On a field rover's wheel axle, a rubber seal keeps mud out of the bearings. The axle itself is too soft and too thin for the seal to run on, so it needs a separate running surface.

- Axle: 14.98 mm diameter here, stainless steel.
- Seal: double-lip, for a 20 mm shaft to DIN 3760. Its lips touch 3.3 and 7.3 mm from the outer bearing's face.
- The part sits between that bearing's inner ring, 20.4 mm across, and the wheel hub, whose face is 10 mm away. An M6 screw in the axle's end clamps all three with up to 5 kN, and they turn together at up to 61 rpm.
- It is fitted last, pushed in from outside through the seal, which is already in place.
- Wet grit reaches the outer lip.
- Eight a year.

Grit under a rubber lip cuts a groove in soft steel, so the surface must be hard, and it must not rust. Stainless 420 gives both: I turn the sleeve, harden it to about 50 HRC, and plunge-grind the outside to 20 mm, which leaves no spiral marks to pump water past the lips.

Its length is the 10 mm between bearing and hub. The bore is 15.05 mm, so it slides over the axle by hand and is held by the clamping alone.

Since it enters the seal from outside, its leading end must open the lips without cutting or folding them. It tapers from 18 to 20 mm at 30 degrees, over 1.7 mm, and so reaches full size well before the inner lip's place at 3.3 mm. The taper leaves a ring of about 52 mm² against the bearing, where 5 kN gives 96 MPa, which hardened steel bears easily.

CAD program (CadQuery, mm):

```python
"""Seal sleeve. Hardened and plunge-ground for the seal's lips, which it enters by its long lead-in."""

import math
import cadquery as cq

LEAD_IN = 0.5
BEARING_GAP = 10
SLEEVE_D = 20
SLEEVE_BORE = 15.05
SEAL_LEAD_D = 18
SEAL_LEAD_ANGLE = 30


def ring_points(bore, outside, length, edge):
    """The half section of a bush with its four edges broken."""
    a, b = bore / 2, outside / 2
    return [(a + edge, 0), (b - edge, 0), (b, edge), (b, length - edge), (b - edge, length), (a + edge, length), (a, length - edge), (a, edge)]


lead = (SLEEVE_D - SEAL_LEAD_D) / 2 / math.tan(math.radians(SEAL_LEAD_ANGLE))
points = ring_points(SLEEVE_BORE, SLEEVE_D, BEARING_GAP, LEAD_IN)
sleeve = (
    cq.Workplane("XZ")
    .polyline([points[0], (SEAL_LEAD_D / 2, 0), (SLEEVE_D / 2, lead), *points[3:]])
    .close()
    .revolve(360, (0, 0), (0, 1))
)

result = sleeve
```
